Power enters our plasma chamber on a 6 mm stud through the rear wall. Design the insulator between stud and wall; it must also seal. The stud carries 750 V at 50 kHz, and the wall is earthed.

Measure from the wall's inner face. The wall is 12 mm thick with a 12 mm hole. Round the hole, its inner face has a groove, 13.8 to 17.8 mm across, with an O-ring. The stud's flat head, 14 mm across, seats 8 mm inside the chamber, and a 6 x 1.5 mm O-ring must seal under it. A spring on the stud clamps everything with 600 N.

Outside, a ceramic collar 20 mm across lies on the wall. Its recess is 12.3 mm wide and 3.6 mm deep.

The plasma sputters metal onto every surface it can see, which must not bridge the insulator. Expect up to 100 °C. 150 a year.

Sputtered metal is the threat here: a film across the insulator would short the stud to the wall. The bush is alumina, turned before firing from a pressed blank. Its head is 20 mm across and 8 mm thick, and covers the wall's O-ring.

Round the head's rim runs a groove 3 mm deep and only 1.5 mm wide. Metal doesn't reach its root, so a clean ring breaks the film.

The sleeve is 11.7 mm across and runs through the wall and 3 mm beyond, into the collar's recess. The two ceramics overlap, so no straight gap leads from stud to wall.

The bore is 6.3 mm. At the head it opens into a recess 9.8 mm wide and 1.15 mm deep, which squeezes the 1.5 mm O-ring by 23%. The stud's head bears on the ring of ceramic outside it with 600/78 = 8 MPa, which is light for alumina. The sleeve and the sealing seats are ground after firing.

The part in CadQuery (millimetres):

```python
"""Feed bush."""

import cadquery as cq

LEAD_IN = 0.5  # chamfer on what is pressed in or piloted
BACK_T = 12
FEED_HOLE = 12
BUSH_D = 20
BUSH_T = 8
BUSH_LAP, BUSH_PLAY, BUSH_EDGE, BUSH_SHADOW = 3, 0.3, 0.3, (3, 1.5)  # the shadow groove's depth and width
STUD_D = 6
STUD_GROOVE = 9.8
THIN_GROOVE = 1.15


deep, wide = BUSH_SHADOW
shadow = (
    cq.Workplane("XY", origin=(0, 0, -(BUSH_T + wide) / 2))
    .circle(BUSH_D / 2)
    .circle(BUSH_D / 2 - deep)
    .extrude(wide)
)

bush = (  # one O-ring under the stud's head, one in the wall
    cq.Workplane("XY")
    .circle(BUSH_D / 2)
    .extrude(-BUSH_T)
    .edges("%CIRCLE")
    .chamfer(BUSH_EDGE)
    .faces(">Z")
    .workplane()
    .circle((FEED_HOLE - BUSH_PLAY) / 2)
    .extrude(BACK_T + BUSH_LAP)
    .faces(">Z")
    .edges()
    .chamfer(LEAD_IN)
    .faces(">Z")
    .workplane()
    .hole(STUD_D + BUSH_PLAY)
    .faces("<Z")
    .workplane()
    .hole(STUD_GROOVE, THIN_GROOVE)
    .cut(shadow)  # sputtered metal doesn't reach its root
)

result = bush
```
